Each of the twelve wound teeth in a 200 V motor needs its front end insulated, and the coil guided where it turns over the core: 720,000 a year. With the tooth's end face as datum and radii from the motor's axis, the tooth is 3 mm wide, but only 1.4 mm wide over the last 1.4 mm of its length, with a 2 mm wide tip inside radius 11.8 and a yoke that begins at 17.3 instead of 16.5; the full tooth's tip is 4.8 mm wide. The coil lies between radii 12.3 and 16.5 and is 1.4 mm thick at the inner end and 2.5 mm at the outer; the bore is 23 mm, the back a flat at 18 mm, and the next tooth stands 30° away. A liner of 0.125 mm film parts each side of the coil from the steel; it runs up to 1.8 mm past the end face, and its two flaps lap over the coil in the 0.3 mm left free between the coil and the middle of the slot. The part must stay on the tooth during winding, and then bear about 105 °C and resin moulded round it.

Glass-filled PBT insulates, bears the winding's heat and flows into thin walls; at this number a mould is the only sensible tool.

The narrow end of the tooth gives the fixing. Two skirts reach 1.3 mm down beside it, within the 1.4 mm available, and grip it with 0.06 mm of interference. They end flush with the 3 mm tooth, so they take no room from the coil. They also catch behind the small tip, and their ends are chamfered to start easily.

A saddle 0.8 mm high, with 0.3 mm corners, lifts the wire off the sheet edges. The inner cheek is 2.2 mm high, because saddle and coil together stand just under that at the inner end. The outer cheek is 3.4 mm high, because saddle and coil stand 3.3 mm at the outer end: above a 3 mm cheek the last turns would lie up to 0.3 mm proud and could slip over it. It is 8.5 mm wide, which stays inside the 30° share. The cheeks stop at a 23.1 mm bore and at 17.9 mm, so neither stands out past the core.

The part in FreeCAD (millimetres):

```python
"""Front insulator."""

import math

import FreeCAD as App
import Part
from FreeCAD import Vector

LEAD_IN = 0.3
TEETH = 12
TOOTH_PITCH = 360 / TEETH
SLOT_SLOPE = math.tan(math.radians(TOOTH_PITCH / 2))
TIP_U = 12.3
YOKE_U = 16.5
TOOTH_V, TIP_V, SLOT_R = 1.5, 2.4, 0.25
SKIRT_T, SKIRT_L, SKIRT_GRIP = 0.8, 1.3, 0.06  # holds an insulator on its tooth and lies under the liner
FLARE_U, FLARE_V = 11.8, 1  # the end sheets' small tip, behind which the skirts catch
SADDLE_H, SADDLE_R = 0.8, 0.3
INNER_CHEEK_H, CHEEK_BORE, OUTER_CHEEK_H, OUTER_CHEEK_V, CHEEK_BACK = 2.2, 23.1, 3.4, 4.25, 17.9  # higher than the coil, and clear of the core's bore and back
LINER_T, LINER_PLAY = 0.125, 0.025
COIL_W = 2 * (LINER_T + LINER_PLAY)  # room for the liner's two flaps


def outline(corners):
    """A face through corners (x, y, radius)."""
    points, edges, spans = [Vector(x, y, 0) for x, y, _ in corners], [], []
    for k, (here, (_, _, r)) in enumerate(zip(points, corners)):
        a = (points[k - 1] - here).normalize()
        b = (points[(k + 1) % len(points)] - here).normalize()
        half = a.getAngle(b) / 2
        middle = here + (a + b).normalize() * (r * (1 / math.sin(half) - 1))
        spans.append((here + a * (r / math.tan(half)), middle, here + b * (r / math.tan(half))))
    for k, (start, middle, end) in enumerate(spans):
        if (start - spans[k - 1][2]).Length > 1e-6:
            edges.append(Part.LineSegment(spans[k - 1][2], start).toShape())
        if corners[k][2]:
            edges.append(Part.Arc(start, middle, end).toShape())
    return Part.Face(Part.Wire(edges))


def beside_slot(u, w):
    """The corner at u that lies w from the middle of the slot on the tooth's +v side."""
    return u, u * SLOT_SLOPE - w * math.hypot(1, SLOT_SLOPE), 0


def both_sides(corners):
    return corners + [(u, -v, r) for u, v, r in reversed(corners)]


def make_front_insulator():
    wall, flare, floor, inside = TOOTH_V - SKIRT_T - SKIRT_GRIP / 2, FLARE_V - SKIRT_GRIP / 2, YOKE_U + SKIRT_T, CHEEK_BORE / 2 - 1

    # skirts, which grip the end sheets
    skirt = outline([(inside, TIP_V, 0), (TIP_U, TIP_V, 0), (TIP_U, TOOTH_V, SLOT_R), (YOKE_U, TOOTH_V, SLOT_R), (YOKE_U, OUTER_CHEEK_V, 0), (floor, OUTER_CHEEK_V, 0),
                     (floor, wall, SLOT_R + SKIRT_T), (TIP_U, wall, SLOT_R), (FLARE_U, flare, 0), (inside, flare, 0)]).extrude(Vector(0, 0, -SKIRT_L))
    other_skirt = skirt.mirror(Vector(0, 0, 0), Vector(0, 1, 0))

    # saddle under the coil's end
    saddle = Part.makeBox(YOKE_U - TIP_U, 2 * TOOTH_V, SADDLE_H, Vector(TIP_U, -TOOTH_V, 0))
    saddle = saddle.makeFillet(SADDLE_R, [e for e in saddle.Edges
                                          if e.CenterOfMass.z > SADDLE_H - 1e-3 and abs(e.CenterOfMass.y) > TOOTH_V - 1e-3])

    # cheeks
    inner_cheek = outline(both_sides([beside_slot(inside, COIL_W), beside_slot(TIP_U, COIL_W)])).extrude(Vector(0, 0, INNER_CHEEK_H))
    outer_cheek = Part.makeBox(CHEEK_BACK - YOKE_U, 2 * OUTER_CHEEK_V, OUTER_CHEEK_H, Vector(YOKE_U, -OUTER_CHEEK_V, 0))

    cap = saddle.multiFuse([skirt, other_skirt, inner_cheek, outer_cheek]).removeSplitter()

    # the bore's seam is turned away from the part
    bore = Part.makeCylinder(CHEEK_BORE / 2, SKIRT_L + INNER_CHEEK_H + 2, Vector(0, 0, -SKIRT_L - 1))
    bore.rotate(Vector(0, 0, 0), Vector(0, 0, 1), 180)
    cap = cap.cut(bore)

    return cap.makeChamfer(LEAD_IN / 2, [e for e in cap.Edges if e.CenterOfMass.z < -SKIRT_L + 1e-3])


result = make_front_insulator()
Part.show(result)
```
